A pilot's camera, 19 mm wide, sits between two upright side plates in a quadcopter's nose; design the plate, used on both sides, 2,000 a year.

It stands between hub plates 30 mm apart and 2 mm thick. Each has two slots for it, 6.1 mm long and 2.2 wide, 12 mm apart in the fore-and-aft line. Datum: midway between those slots and midway up.

A post 30 mm tall is screwed between the hub plates close outside the camera plate, 9.5 mm ahead of the datum. It is 5 mm thick at mid-height. Its screws can pull the hub plates together slightly. The hub plates end 14 mm ahead of the datum.

The camera has one M2 cap screw each side, head 3.8 mm across. A key must reach it from outside with the post in place, because the depot resets the tilt. The plate must not rattle, and it meets branches first.

Rattle is cured by height. The shoulders stand 30.1 mm apart, 0.1 more than the post, so tightening the post's screws pinches the plate. Two tabs at each edge, 6 mm long, locate it and end about flush with the hub's outer faces. Small round reliefs beside them let the shoulders seat fully.

The key decides where the camera pivots. Its screw sits 14 mm ahead of the datum, 4.5 mm ahead of the post's axis. There the 3.8 mm head passes the 5 mm post by 0.1 mm: tight, but the key itself has about 1 mm.

That place is the front end of a slot with 4.5 mm of travel, sloped at 20°. Further back the post is in the way, as it is for the second slot above.

A rounded beak reaches 19.5 mm ahead and keeps about 4 mm of material ahead of the screw. The plate is routed from 2 mm glass-epoxy, which suits the hub's slots.

The model, in OpenSCAD:

```openscad
// Camera plate. Lies flat: x toward the tail, y up, the origin in the middle between the tabs.

$fn = 96;

SHEET = 2;  // all plates: FR4 glass-epoxy without copper, black on both faces, pale at the cut edges
BAY = 30;  // clear height between the hub plates
NOSE_POST = [16, -80.5];
CAMERA_Y = -71;  // middle between the tabs; like the post's place, in the frame's coordinates: from the hub's centre, y toward the tail
CAMERA_PLATE_FRONT = 13.5;  // from the middle between the tabs
CAMERA_PLATE_REAR = 12.5;
CAMERA_BEAK = 7;
CAMERA_BEAK_R = 10;
CAMERA_PINCH = 0.1;  // the shoulders stand taller than the posts, so the post screws clamp the plates
TAB_LENGTH = 6;
TAB_PITCH = 12;
LEAD_IN = 0.3;  // chamfer on the tabs
RELIEF_R = 0.8;  // cutter relief in the corners beside the tabs
CAMERA_SLOT_TRAVEL = 4.5;  // for the camera's M2 screws
CAMERA_SLOT_WIDTH = 2.2;
CAMERA_SLOT_PITCH = 5;
CAMERA_TILT = 20;
CAMERA_SCREW_Y = NOSE_POST[1] - 4.5;  // the camera pivots in the front end of the lower slot, where an M2 cap screw and its key pass ahead of the post

front = -CAMERA_PLATE_FRONT;
shoulder = (BAY + CAMERA_PINCH) / 2;
slots_x = CAMERA_SCREW_Y - CAMERA_Y
    + (CAMERA_SLOT_TRAVEL * cos(CAMERA_TILT) + CAMERA_SLOT_PITCH * sin(CAMERA_TILT)) / 2;

module body() {
    beak_angle = atan2(shoulder, CAMERA_BEAK);  // between the beak's flank and the x axis
    hull() {
        translate([front, -shoulder])
            square([CAMERA_PLATE_REAR - front, 2 * shoulder]);
        translate([front - CAMERA_BEAK + CAMERA_BEAK_R / sin(beak_angle), 0])
            circle(CAMERA_BEAK_R);
    }
}

// A pair of tabs, top and bottom, joined through the plate
module tabs() {
    height = BAY + 2 * SHEET;
    hull() {
        square([TAB_LENGTH, height - 2 * LEAD_IN], center = true);
        square([TAB_LENGTH - 2 * LEAD_IN, height], center = true);
    }
}

module reliefs() {
    for (x = [-1, 1], y = [-1, 1])
        translate([x * (TAB_LENGTH / 2 + RELIEF_R), y * shoulder])
            circle(RELIEF_R);
}

module slot() {
    hull()
        for (x = [-1, 1])
            translate([x * CAMERA_SLOT_TRAVEL / 2, 0])
                circle(d = CAMERA_SLOT_WIDTH);
}

linear_extrude(SHEET)
    difference() {
        union() {
            body();
            for (x = [-1, 1])
                translate([x * TAB_PITCH / 2, 0])
                    tabs();
        }
        for (x = [-1, 1])
            translate([x * TAB_PITCH / 2, 0])
                reliefs();
        translate([slots_x, 0])
            rotate(-CAMERA_TILT)
                for (y = [-1, 1])
                    translate([0, y * CAMERA_SLOT_PITCH / 2])
                        slot();
    }
```
